Make the metal piece that cuts through a wire's insulation, grips the copper and carries the signal to a board. Datum: board's top face; mm.
- Insulated wire, 1.0 to 1.4 thick with solid copper of 0.40 to 0.64, is pushed down from above and comes to rest with its underside at 7.7.
- The piece stands in a plastic pocket 2.8 square at the top (z 14), narrowing to 2.58 at its floor (z 1.2). The wire runs parallel to the pocket's sides.
- The floor has a 1.2 round hole, in which the piece must hold by itself until soldered.
- Board: 1.6 thick, hole 1.0.
- The gap that the wire meets must be under 0.3 before the metal springs.
- 0.3 A; the joint must stay tight for years.
- 5.8 million a year.

Set square in the pocket the blade could be only 2.5 wide, so it stands diagonally and reaches 3.1: its corners then measure (3.1 + 0.5) x 0.71 = 2.55 across, just inside the floor's 2.58.

Phosphor bronze strip, 0.5 thick, keeps its spring force well. A slit of 0.4 is 0.8 of the thickness, so the punch survives. Seen at 45 degrees, flat arms would leave no gap: (0.4 - 0.5) x 0.71. Each arm is therefore set over by 3 degrees, in opposite directions, which opens 0.13 at the wire.

The arms taper from 3.1 overall to 2.1 at the tips, and a vee 1.5 wide leads the wire in. The slit ends in a rounded eye, which spreads the bending stress. Grip on the thickest copper is to be tested.

Shoulders rest on the pocket's floor, and a 1.19 barb bites its hole. The pin is 0.7 wide. A progressive die makes the blade, then it is tinned.

The model, in FreeCAD:

```python
"""Blade."""

from math import cos, radians, sin, tan
import FreeCAD as App
import Part
from FreeCAD import Vector

TAIL_L = 3
BLOCK_FLOOR = 1.2
BLADE_T, BLADE_W, BLADE_TOP, NECK_W, NECK_BARB, PIN_W = 0.5, 3.1, 11, 1, 1.19, 0.7
TINE_Z, TINE_TIPS, TINE_LEAN, TINE_R = 5.5, 2.1, 3, 2  # short tines, stiff enough to cut the insulation; each springs 0.13 in its pocket
SLIT_W, EYE_Z, EYE_D, VEE = 0.4, 5.6, 0.9, (1.5, 1.2)  # aslant, the slit's edges leave the wire 0.13 before they spring
BLADE_HALF = [(PIN_W / 3, -TAIL_L), (PIN_W / 2, 0.5 - TAIL_L), (PIN_W / 2, 0), (NECK_BARB / 2, 0.4), (NECK_BARB / 2, 0.7), (NECK_W / 2, 0.7),
              (NECK_W / 2, BLOCK_FLOOR), (BLADE_W / 2, BLOCK_FLOOR), (BLADE_W / 2, TINE_Z + 0.5), (TINE_TIPS / 2, BLADE_TOP)]
SLIT_HALF = [(VEE[0] / 2, BLADE_TOP), (SLIT_W / 2, BLADE_TOP - VEE[1]), (SLIT_W / 2, EYE_Z)]


def slant(start, length, angle):
    """The point that lies this far from another, at this angle."""
    return start + Vector(0, length * cos(radians(angle)), length * sin(radians(angle)))


def mirrored(half):
    """A whole outline from its right half."""
    return [*half, *[(-x, z) for x, z in reversed(half)]]


# each half with its tine
bend = Vector(0, TINE_R + BLADE_T / 2, TINE_Z - (TINE_R + BLADE_T / 2) * tan(radians(TINE_LEAN / 2)))  # centre of the bend
inner_start = Vector(0, BLADE_T / 2, bend.z)
outer_start = Vector(0, -BLADE_T / 2, bend.z)
inner_end = slant(bend, TINE_R, 180 - TINE_LEAN)
outer_end = slant(bend, TINE_R + BLADE_T, 180 - TINE_LEAN)
profile = Part.Wire([
    *Part.makePolygon([outer_start, Vector(0, -BLADE_T / 2, -TAIL_L), Vector(0, BLADE_T / 2, -TAIL_L), inner_start]).Edges,
    Part.Arc(inner_start, slant(bend, TINE_R, 180 - TINE_LEAN / 2), inner_end).toShape(),
    *Part.makePolygon([inner_end, slant(inner_end, BLADE_TOP, 90 - TINE_LEAN), slant(outer_end, BLADE_TOP, 90 - TINE_LEAN), outer_end]).Edges,
    Part.Arc(outer_end, slant(bend, TINE_R + BLADE_T, 180 - TINE_LEAN / 2), outer_start).toShape(),
])
half = Part.Face(profile).extrude(Vector(BLADE_W, 0, 0))

points = [Vector(x, -BLADE_W, z) for x, z in mirrored(BLADE_HALF + SLIT_HALF)]
outline = Part.Face(Part.makePolygon(points + points[:1])).extrude(Vector(0, 2 * BLADE_W, 0))

eye_r = EYE_D / 2
top_right, top_left = Vector(eye_r, -BLADE_W, EYE_Z + eye_r), Vector(-eye_r, -BLADE_W, EYE_Z + eye_r)
low_right, low_left = Vector(eye_r, -BLADE_W, EYE_Z - eye_r), Vector(-eye_r, -BLADE_W, EYE_Z - eye_r)
eye_wire = Part.Wire([
    Part.Arc(top_right, Vector(0, -BLADE_W, EYE_Z + EYE_D), top_left).toShape(),
    Part.LineSegment(top_left, low_left).toShape(),
    Part.Arc(low_left, Vector(0, -BLADE_W, EYE_Z - EYE_D), low_right).toShape(),
    Part.LineSegment(low_right, top_right).toShape(),
])
eye = Part.Face(eye_wire).extrude(Vector(0, 2 * BLADE_W, 0))

blade = half.fuse(half.rotated(Vector(0, 0, 0), Vector(0, 0, 1), 180)).common(outline.cut(eye)).removeSplitter()

result = blade
Part.show(result)
```
